A battery vehicle charges through two copper bars on an insulating plate outside its 2 mm painted steel side, at 58 V and 50 A. This part sits inside, opposite that plate, and keeps everything live off the steel. The side has a window 100 mm long and 76 mm high with 6 mm corner radii. From the window's centre, two M5 screws pass at 27 mm to one end, 26 mm above and below. At 27 mm to the other end, at the same heights, two 12 mm brass sleeves pass through, each with an 18 mm flange on the inside. The M5 screws clamp the two insulators against the steel. 150 a year.

Screws and sleeves are live, so the insulator has to fill the window as well as cover it. I mill it from black acetal sheet in one set-up; acetal insulates, cuts cleanly and takes up hardly any water.

The plate is 124 × 96 × 8 mm, so it bears on the steel by 12 mm at the ends and 10 mm above and below. A boss of 99.4 × 75.4 mm stands 2 mm high, as thick as the steel, and fits the window with 0.3 mm of play a side. It centres the part and leaves about 5 mm of plastic between each sleeve's hole and the window's edge.

The sleeves get 12.5 mm holes and the screws 5.5 mm. On the inside, each flange's rim stays 13 mm from the plate's edge, and the plate's thickness adds another 8 mm of surface before the steel.

CAD program (FreeCAD, mm):

```python
"""Charging backing. Its boss sits in the skin's window and keeps the live screws off the steel"""

import FreeCAD as App
import Part
from FreeCAD import Vector

SHEET = 2
CLEARANCE = {3: 3.4, 4: 4.5, 5: 5.5, 6: 6.6, 8: 9, 10: 11}
RECESS_R = 6
BAR_PITCH = 52
BAR_SCREW_PITCH = 54
CHARGER_WINDOW, BACKING, BACKING_R, BACKING_T, BACKING_BOSS = (100, 76), (124, 96), 10, 8, SHEET
BOSS = (CHARGER_WINDOW[0] - 0.6, CHARGER_WINDOW[1] - 0.6)
SLEEVE_HOLE = 12.5
SIDES = (1, -1)
BAR_SPOTS = [(0, s * BAR_PITCH / 2) for s in SIDES]
TERMINALS, BAR_ENDS = ([(s * BAR_SCREW_PITCH / 2, y) for _, y in BAR_SPOTS] for s in SIDES)


def rounded_plate(size, r, t, z=0):
    """Plate centred on the z axis, standing on height z, with rounded corners."""
    length, width = size
    box = Part.makeBox(length, width, t, Vector(-length / 2, -width / 2, z))
    corners = [e for e in box.Edges if abs(e.CenterOfMass.z - (z + t / 2)) < 1e-6]
    return box.makeFillet(r, corners)


def holes(spots, d):
    """Cutters for holes through the backing and its boss."""
    height = BACKING_T + BACKING_BOSS + 2
    return [Part.makeCylinder(d / 2, height, Vector(x, y, -1)) for x, y in spots]


backing = rounded_plate(BACKING, BACKING_R, BACKING_T)
boss = rounded_plate(BOSS, RECESS_R, BACKING_BOSS, BACKING_T)
backing = backing.fuse(boss).removeSplitter()
backing = backing.cut(holes(BAR_ENDS, CLEARANCE[5]) + holes(TERMINALS, SLEEVE_HOLE))

result = backing
Part.show(result)
```
